Design the exit through which four power wires leave the top of a servo motor's stator. Heights run from the stator's flat top; lengths from the row of wires.

- The wires are 2.3 mm in diameter, 2 and 6 mm to each side of the middle, and run straight up.
- A rubber seal, 16.2 x 6.8 x 4 mm, grips the wires near the top. Its centre lies 0.35 mm ahead of the row. Squeeze it by 0.3 mm in length and 0.5 mm in width.
- The stator's resin is cast round the foot of this part and fills it up to the seal. Nothing else holds it.
- Below the top, resin is free to 3 mm deep from 8 to 11.5 mm either side of the middle.
- The stator ends 5.4 mm behind the row. Height limit: 18 mm.
- A pull of 50 N on the wires must not lift it.
- Oil mist; 20,000 a year.

The part is a small cap, open below, which the resin both fills and anchors. It is injection moulded in glass-filled PBT, which keeps its shape when hot resin is cast against it.

The block measures 19 x 10 x 12 mm and ends 4.65 mm behind the wires, short of the stator's end. Its room is 16 x 6.4 mm at the foot and narrows by draft, which gives the seal its squeeze. The roof is 1.8 mm thick, with four 2.5 mm holes for the wires.

A foot at each end reaches 2.3 mm down into the resin. Its toe turns outward by 1.5 mm and is 6 mm long, so 1.3 mm of resin lies over it. The two toes offer 18 mm², and 50 N loads the resin there with under 3 MPa. They end 11 mm from the middle, inside the free resin.

The front has six pockets, 0.7 mm deep, formed by a slide.

The model, in CadQuery:

```python
"""Power block. z runs up from the stator's flat top, and y to the rear.
The origin is the middle of the block, 0.35 mm ahead of the row of wires.
Sizes named Z_... are distances behind the motor's mounting face."""

import cadquery as cq

CAST_R = 0.6  # in the inside corners of castings and mouldings
SHEET_T = 0.5
SHEETS = 100
Z_CORE = 16.9
CORE_L = SHEETS * SHEET_T
OUTER_CHEEK = (11.6, 5.2)
RING_BOARD_T = 0.8
Z_RING_BOARD = Z_CORE + CORE_L + OUTER_CHEEK[1]
POWER_BLOCK, Z_POWER = (19, 10, 12), 73.7  # width, length, height
POWER_WALL = 1.8
POWER_FOOT, POWER_TOE = (6, 2.3), (1.5, 1)  # a foot at each end is moulded into the stator body: length and depth; its toe's reach and height
POCKET_PITCH, POCKET_DEPTH = 6, 0.8
POCKET_ROWS = ((2, 1.2, 9.6), (2.8, 2, 6.5))  # width, height, level of the floor
LEAD_D = 2.3
LEAD_PITCH = 4
LEAD_X = {name: (k - 1.5) * LEAD_PITCH for k, name in enumerate(("V", "W", "U", "PE"))}  # left to right
Z_LEADS = Z_RING_BOARD + RING_BOARD_T + LEAD_D / 2  # the power leads lie on the connection board, potted in the body's resin


def slab(w, l, height, angle, radius):
    """A drafted block with round corners, w x l at its root, that rises along z."""
    outline = cq.Sketch().rect(w, l).vertices().fillet(radius)
    return cq.Workplane("XY").placeSketch(outline).extrude(height, taper=angle)


POWER_ROOM = (POWER_BLOCK[0] - 2 * POWER_WALL + 0.6, POWER_BLOCK[1] - 2 * POWER_WALL, POWER_BLOCK[2] - POWER_WALL)
LEAD_AT = [(x, Z_LEADS - Z_POWER) for x in LEAD_X.values()]


def room(size):
    inside = slab(*size, 0.6, min(1, size[1] / 2 - 0.05))
    return inside.faces(">Z").edges().fillet(min(CAST_R, size[1] / 4))


def pocket_row(w, h, floor):
    return (
        cq.Workplane("XZ", origin=(0, POCKET_DEPTH - POWER_BLOCK[1] / 2, floor + h / 2))
        .rarray(POCKET_PITCH, 1, 3, 1)
        .rect(w, h)
        .extrude(2 * POCKET_DEPTH)
        .edges("|Y")
        .fillet(0.3)
    )


def power_block_hull():
    return slab(*POWER_BLOCK, 0.6, 0.8).faces(">Z").edges().fillet(0.4)


def power_block_feet():
    (length, depth), (reach, height) = POWER_FOOT, POWER_TOE
    inner, outer = POWER_ROOM[0] / 2, POWER_BLOCK[0] / 2
    return (
        cq.Workplane("XZ")
        .polyline([(inner, 0), (inner, -depth), (outer + reach, -depth), (outer + reach, height - depth), (outer, height - depth), (outer, 0)])
        .close()
        .extrude(length / 2, both=True)
        .mirror("YZ", union=True)
    )


block = (
    power_block_hull()
    .cut(room(POWER_ROOM))
    .union(power_block_feet())
    .copyWorkplane(cq.Workplane("XY", origin=(0, 0, POWER_BLOCK[2])))
    .pushPoints(LEAD_AT)
    .hole(LEAD_D + 0.2)
)
for row in POCKET_ROWS:
    block = block.cut(pocket_row(*row))

result = block
```
